A gantry robot's bridge runs on two profile rails, each 3,360 mm long, above steel runway tubes with 6 mm walls. Six like pieces, end to end, form the straight seat under each rail; that makes 720 a year. The rail is 28 mm wide and 26 mm high, with M8x25 screws at 80 mm whose heads sit 12 mm deep, the first 40 mm from the rail's end. Its guide blocks clear the seat by 6 mm. In normal running a block presses down with up to 5 kN, and a hard stop pushes each rail sideways with 5 kN. The rail must be easy to align.

A welded tube is never straight enough for a profile rail, so the rail gets a seat that can be trued after welding. It also gets a shoulder, against which it is pressed while its screws are tightened.

The shoulder is 11 mm wide and 4.5 mm high, which leaves 1.5 mm under the passing blocks. Under the rail the pad is 11.5 mm thick: the screws reach 25 - (26 - 12) = 11 mm into it, so nearly all the thread is used. It is 50 mm wide, with 11 mm left on the open side of the rail.

At 560 mm each piece takes exactly seven screws, with the end ones 40 mm from its ends, so the pitch runs on across the butts and all pieces are alike. They are sawn from S235 flat bar and the step is milled. Once they are welded on, the tube is straightened, since it can be bowed by far more than grinding takes off. Then the threads are cut, and seats and shoulders are ground in one holding. The program shows the ground sizes, so the milling leaves 0.5 mm on the seat and on the shoulder's side.

CAD program (OpenSCAD, mm):

```openscad
// X rail pad.

$fn = 96;
eps = 0.01;

// A profile rail with flanged ball blocks, ISO 12090.
rail_w = 28;
screw = 8;
pitch = 80;

RAIL_SHOULDER = 4.5;  // the rail is pressed against it while its screws are tightened
X_PAD_L = 560;
X_RAIL_PAD = [50, 11.5];

// Places at that pitch, centred on the length.
function row(length, pitch) =
    let (count = ceil(length / pitch))
    [for (k = [0 : count - 1]) (k - (count - 1) / 2) * pitch];

// A pad's origin is the middle of its seat.
module rail_pad(size, length) {
    difference() {
        translate([-size[0] / 2, -length / 2, -size[1]])
            union() {
                cube([size[0], length, size[1]]);
                cube([(size[0] - rail_w) / 2, length, size[1] + RAIL_SHOULDER]);
            }

        // tapped through for the rail's screws
        for (y = row(length, pitch))
            translate([0, y, -size[1] - eps])
                cylinder(d = screw, h = size[1] + 2 * eps);
    }
}

rail_pad(X_RAIL_PAD, X_PAD_L);
```
